Please design the hub for a 180 mm wheel on a portable heater. The wheel's mid-plane is z = 0, positive outward.

- It turns on a fixed 10 mm steel axle, between a spacer face at z = -18.5 and a washer at z = 10.4.
- A rubber tyre stretches over it, 1 mm on the diameter. The tyre's free bore tapers from 155.6 mm at z = -14.4 to 154.4 at z = 15. Its lips hook behind a step of 81 mm radius whose back face is at z = -16.
- A trim snaps in from outside: a skirt of 74 mm radius reaching in to z = 10, with a bead of 74.8 mm radius between z = 12 and 12.6.

The wheel carries 120 N, and 240 N over thresholds, in wet and dust down to -10 °C. Nobody will grease it. Two per heater make 40,000 a year.

Polypropylene runs on a steel axle without grease at this load: 240 N over a 10 × 28 mm boss is under 1 MPa. It also ignores water, and at 40,000 a year a mould pays. The grade must be an impact copolymer: plain homopolymer turns brittle near 0 °C, and this wheel hits thresholds at -10 °C.

The hub is a rim and a boss joined by a 3 mm web. Six ribs, 2 mm wide and 10 deep, stiffen the web on its inner side. Rim and boss walls are also about 3 mm, so the part cools evenly.

The boss runs from z = -18 to 10, and its 10.3 mm bore opens slightly toward both ends for draft. Outside, the rim tapers from 156.6 to 155.4 mm to stretch the tyre. The 81 mm step, 1.6 thick, stops the tyre moving inward, and the mould parts there.

Inside the rim, a low ridge of 74.2 mm radius at z = 13.5 catches the trim's bead by 0.6 mm.

CAD program (OpenSCAD, mm):

```openscad
// Wheel hub.

$fn = 96;

AXLE_D = 10;
TYRE_W = 36;
RIM_R = 78;
WEB_T = 3;
BOSS_OUT = 10;
SPOKES = 6;
SNAP_R = 74;
RIDGE_R = RIM_R + 3;
RIDGE_Z = 2 - TYRE_W / 2;
RIDGE_T = 1.6;

w = TYRE_W / 2;
web = WEB_T / 2;
bore = AXLE_D / 2 + 0.15;
seat = SNAP_R + 1;
eps = 0.01;

// (r, z) corners of the hub
profile = [
    [bore, web], [bore + 0.1, BOSS_OUT], [bore + 3, BOSS_OUT], [bore + 3.2, web],
    [seat - 0.2, web], [seat, w - 5.5], [SNAP_R + 0.2, w - 4.5], [seat, w - 3],
    [RIM_R - 0.3, w - 3], [RIM_R + 0.3, RIDGE_Z + RIDGE_T], [RIDGE_R, RIDGE_Z + RIDGE_T],
    [RIDGE_R, RIDGE_Z], [seat + 0.3, RIDGE_Z], [seat - 0.2, -web],
    [bore + 3.3, -web], [bore + 3, -w], [bore + 0.2, -w]
];

// Arc of radius r that rounds corner p between its neighbours a and b.
function fillet(a, p, b, r, steps = 8) =
    let (
        u = (a - p) / norm(a - p),
        v = (b - p) / norm(b - p),
        m = (u + v) / norm(u + v),
        half = acos(u * v) / 2,
        c = p + m * r / sin(half),
        mid = atan2(-m[1], -m[0]),
        span = sign(cross(u, v)) * (90 - half)
    )
    [for (i = [0 : steps])
        let (t = mid + span * (1 - 2 * i / steps))
        c + r * [cos(t), sin(t)]];

// The corners where the web meets the boss and the rim are filleted.
function filleted(pts, r) =
    let (n = len(pts))
    [for (i = [0 : n - 1])
        let (p = pts[i])
        each (abs(p[1]) < WEB_T && p[0] > bore + 1
            ? fillet(pts[(i + n - 1) % n], p, pts[(i + 1) % n], r)
            : [p])];

module hub() {
    rotate_extrude($fn = 240)
        polygon(filleted(profile, 1));
}

// spokes under the web, 2 wide at the top, with 1 degree of draft
foot = 1 - 10 * tan(1);

module spoke() {
    translate([bore + 1.5, 0, -web])
        rotate([90, 0, 90])
            linear_extrude(height = RIM_R - bore - 3)
                polygon([[-1, eps], [-1, 0], [-foot, -10], [foot, -10], [1, 0], [1, eps]]);
}

union() {
    hub();
    for (i = [0 : SPOKES - 1])
        rotate([0, 0, 30 + i * 360 / SPOKES])
            spoke();
}
```
